This part closes the right end of a server case's front frame, carries one pivot of the drop-down door and stops the door when it is level. From the case's centre plane (x), rack ears' front face (y) and underside (z), the pivot axis is at y = 5.5, z = 5.5; a 4 mm stop pin on the hinge arm, 12 from that axis, stands straight behind it when shut and straight above it after 90 degrees. The pivot pin has a 3 mm tenon, to be upset flush in the part's outside. The hinge arm, just inside the part, reaches up to z = 44 when shut and to 45.2 as it swings. The part screws to a tab whose outer face is at x = 212.5 (M3 at y = 19.7, z = 56 and 122), and a rack ear lies flat against its outside at x = 215. The front wall is at y = 25, the top rail's underside at z = 174.8 behind a front lip that fills y = 0 to 1.2 down to z = 167.5, and the shut door's side edge ends at y = 10 from z = 30 to 163. The open door brings 25 N, 155 in front of the ears; 3,000 a year.

The load is small but its lever is long: 25 × 160.5 / 12 = 334 N on the stop pin. I choose mild steel S235, 2.5 thick, which fills the space between tab and ear exactly.

Laser cutting gives the stop slot, 5 wide on a 12 radius, ending where the pin touches at 90 degrees. The pivot hole is drilled in a jig and countersunk, as are the screw holes, so nothing stands out under the ear.

A flange 9.6 wide is bent in 0.6 behind the door's side edge and closes the gap there. It starts at z = 46.5, above the hinge plate. Just below it the plate narrows to 8.5: 25 × 175 / (2.5 × 8.5² / 6) = 145 MPa, against a yield of 235. The 3.5 web in front of the slot's end is still to be tested. The top end reaches forward to close the end of the top rail.

The model, in CadQuery:

```python
"""Right jamb. The closed end of the front frame, screwed to the wall. It carries the door's pivot; the slot's end stops the open door."""

from math import cos, radians, sin
import cadquery as cq

W = 430
H = 176
T = 1.2                                   # shell sheet; every inside radius is one thickness
XO = W / 2
WALL = 25                                 # front face of the front wall
DECK = H - T                              # underside of the top rail
RELIEF = 2                                # slit beside a flange
PIVOT = 5.5
JAMB_T, JAMB_Y, JAMB_W = 2.5, 10.6, 9.6
JAMB_Z = (46.5, 164.5)                    # the flange ends above the hinge arm
PIN_D = 4
TENON_D = 3
STOP_R, STOP_SLOT, DOOR_SWING = 12, 5, 90      # the stop pin about the hinge axis
SECTOR, SECTOR_H = WALL - 0.4, 28         # rear and top edge of the jamb's hinge plate

JAMB_SCREWS = [(19.7, z) for z in (56, 122)]
PIVOT_PINS = [(PIVOT, PIVOT)]
SINK_TENON = (4.5, TENON_D + 0.1, 90)
SINK_M3 = (5.5, 3.8, 90)


def about_pivot(r, angle):
    """A point (y, z) about the hinge axis, with the angle in radians."""
    return PIVOT + r * cos(angle), PIVOT + r * sin(angle)


def countersinks(body, places, size):
    d, hole, cone = size
    return body.copyWorkplane(outside).pushPoints(places).cskHole(hole, d, cone)


t, (low, high) = JAMB_T, JAMB_Z
front, neck, top = T + 1.4, JAMB_Y + 2 * t + 0.5, DECK - 0.3
outside = cq.Workplane("YZ", origin=(XO, 0, 0))

# Flange, bent from the plate
flange = (
    cq.Workplane("XY", origin=(0, 0, low))
    .polyline([(XO - JAMB_W, JAMB_Y), (XO, JAMB_Y), (XO, SECTOR),
               (XO - t, SECTOR), (XO - t, JAMB_Y + t), (XO - JAMB_W, JAMB_Y + t)])
    .close()
    .extrude(high - low)
    .edges("|Z and >X and <Y").fillet(2 * t)
    .edges(cq.selectors.NearestToPointSelector((XO - t, JAMB_Y + t, (low + high) / 2))).fillet(t)
)

plate = (
    cq.Workplane("YZ", origin=(XO, 0, 0))
    .polyline([(0, 0), (SECTOR, 0), (SECTOR, top - 1), (SECTOR - 1, top), (front, top), (front, high + RELIEF),
               (neck, high + RELIEF), (neck, low - RELIEF), (JAMB_Y, SECTOR_H), (0, SECTOR_H)])
    .close()
    .extrude(-t)
)

# Arc slot for the stop pin
swing = radians(DOOR_SWING) - (STOP_SLOT - PIN_D) / 2 / STOP_R
inner, outer = STOP_R - STOP_SLOT / 2, STOP_R + STOP_SLOT / 2
end_y, end_z = about_pivot(STOP_R, swing)
slot = (
    cq.Workplane("YZ", origin=(XO, 0, 0))
    .moveTo(*about_pivot(outer, 0))
    .threePointArc(about_pivot(outer, swing / 2), about_pivot(outer, swing))
    .threePointArc((end_y - STOP_SLOT / 2 * sin(swing), end_z + STOP_SLOT / 2 * cos(swing)),
                   about_pivot(inner, swing))
    .threePointArc(about_pivot(inner, swing / 2), about_pivot(inner, 0))
    .threePointArc((PIVOT + STOP_R, PIVOT - STOP_SLOT / 2), about_pivot(outer, 0))
    .close()
    .extrude(-t)
)

jamb = plate.cut(slot).union(flange)
jamb = countersinks(jamb, JAMB_SCREWS, SINK_M3)
jamb = countersinks(jamb, PIVOT_PINS, SINK_TENON)

result = jamb
```
